The 5 mm steel floor of a pallet-carrying robot needs stiffening beside each front lifting jack, and this piece does it. Measured from the robot's centre and the top of the floor, its outer face lies at x 126 mm, and it runs from a cross rib at y −217 to a bulkhead at y −527; the floor has slots 30.3 mm long for it, centred at y −280 and −490. The jack stands at x 205, y −288 and presses down with up to 6 kN on a pad that spans from this piece to a web at x 278. Toothed belts pass 47.5 mm above the floor, and a rectifier reaches out to x 110. The robot works in dry halls, and 300 pieces are needed a year.

The jack stands almost midway between this piece and the web, so 73/152 of its 6 kN comes here: 2.9 kN. Over the 310 mm between rib and bulkhead that gives 2.9 × 71 × 239 / 310 = 159 N m.

An upright plate of S355, 6 mm thick and 42 mm high, carries this at 90 MPa even without help from the floor. The height leaves 5.5 mm under the belts, and the inner face at x 120 stays 10 mm from the rectifier.

It is laser-cut flat, with no bends. Two tenons 30 mm wide drop into the floor's slots and set its place for welding. They are 4.5 mm deep, so they end 0.5 mm short of the floor's underside and nothing sticks out below.

The part in CadQuery (millimetres):

```python
"""Stringer. Here x runs from the middle of its thickness, which stands at x 123 on the robot; y from the robot's centre; z from the ground, 40 below the top of the robot's floor."""

import cadquery as cq

FLOOR_Z = 40
FLOOR_T = 5
RIB_T = 6
BULK_Y = 527
FRONT_RIB_Y = -217
STRINGER_TOP = 82
TENON = 30
STRINGER_TENONS = (-490, -280)


stringer = (
    cq.Workplane("YZ")
    .polyline([(-BULK_Y, FLOOR_Z), (FRONT_RIB_Y, FLOOR_Z), (FRONT_RIB_Y, STRINGER_TOP), (-BULK_Y, STRINGER_TOP)])
    .close()
    .extrude(RIB_T / 2, both=True)
)

tenons = (
    cq.Workplane("YZ")
    .pushPoints([(at, FLOOR_Z) for at in STRINGER_TENONS])
    .rect(TENON, 2 * FLOOR_T - 1)
    .extrude(RIB_T / 2, both=True)
)

result = stringer.union(tenons)
```
